A glowing ring on a robot's shoulder shows staff its state from any side. This piece passes the light and carries what lies above it. Datum: the flat plastic deck that it is fixed to, z up from its centre, mm.

- Deck: 98 diameter, with a cable opening inside.
- Ring-shaped light board: radii 32 to 44, 1.6 thick, underside at z 6.5, LEDs facing down. Three 2.5 holes at radius 38 and −15°, 60° and 195°.
- Lid above, sealed by a foam ring of 94.6 outside and 88.4 inside that rests on this piece at z 6.
- Three 2.2 mm tapping screws hold lid and board; their tips reach down to z 1.
- Steam and splashes; 500 a year.

The light must leave evenly all round, so I mould one closed ring in diffusing polycarbonate, which also takes tapping screws.

Its foot fills the 98 mm deck and is 4.7 mm wide, a good face for bonding. The outside leans in to 94.6 mm at the top, which gives draft and leaves a 2.8 mm flat for the foam at z 6.

Three bosses stand inside at radius 38, tied to the ring by ribs 1.8 mm wide and 5 mm high. They rise to 6.5 mm, so the board rests on them and not on the ring. Their 1.7 mm holes go right through: the 2.2 mm screws cut their own thread and cannot bottom. The middle stays open for the cable. All of it draws from one side, against a flat mould plate.

The part in build123d (millimetres):

```python
"""Light ring."""

from math import cos, radians, sin
from build123d import *

class Sizes:
    """A list of named sizes."""

    def __init__(self, **sizes):
        self.__dict__.update(sizes)


SQUEEZED = 2
POSTS = (-15, 195, 60)
SHOULDER_CAP = ((SQUEEZED, 58.7, 0), (21, 55, 1), (42, 49, 4))
LIGHT = Sizes(high=6, rim=(47.3, 44.2), lid_r=46, lid_high=9, screw_r=38, board=(44, 32), socket=135, screw_seat=10.5, boss=6.5, hole=2.5)
UP = (Align.CENTER, Align.CENTER, Align.MIN)
FLIP = Rot(180, 0, 0)


def polar(r, angle, z=0):
    return Vector(r * cos(radians(angle)), r * sin(radians(angle)), z)


def half_section(points):
    """The half section of a round piece through (diameter, z) corners."""
    with BuildSketch(Plane.XZ) as section:
        with BuildLine():
            Polyline([(d / 2, z) for d, z in points], close=True)
        make_face()
    return section.sketch


def on_face(r, angles, z, below=False):
    """Places on a bolt circle; their z points out of the face."""
    return [Pos(polar(r, a, z)) * (FLIP if below else Pos()) for a in angles]


d, outer, inner = (2 * r for r in (SHOULDER_CAP[-1][1], *LIGHT.rim))
with BuildPart() as lens:
    revolve(half_section([(d, 0), (d - 1, 0.5 * LIGHT.high), (outer, LIGHT.high), (inner + 0.6, LIGHT.high), (inner + 0.2, 0)]), Axis.Z)
    with BuildSketch(), Locations(*[Rot(0, 0, angle) * Pos(LIGHT.screw_r, 0) for angle in POSTS]):
        Rectangle(7.5, 1.8, align=(Align.MIN, Align.CENTER))
    extrude(amount=LIGHT.high - 1, taper=1)
    with Locations(*on_face(LIGHT.screw_r, POSTS, 0)):  # ribbed bosses for the board and the lid
        Cone(2.7, 2.55, LIGHT.boss, align=UP)
        Hole(0.85)

result = lens.part
```
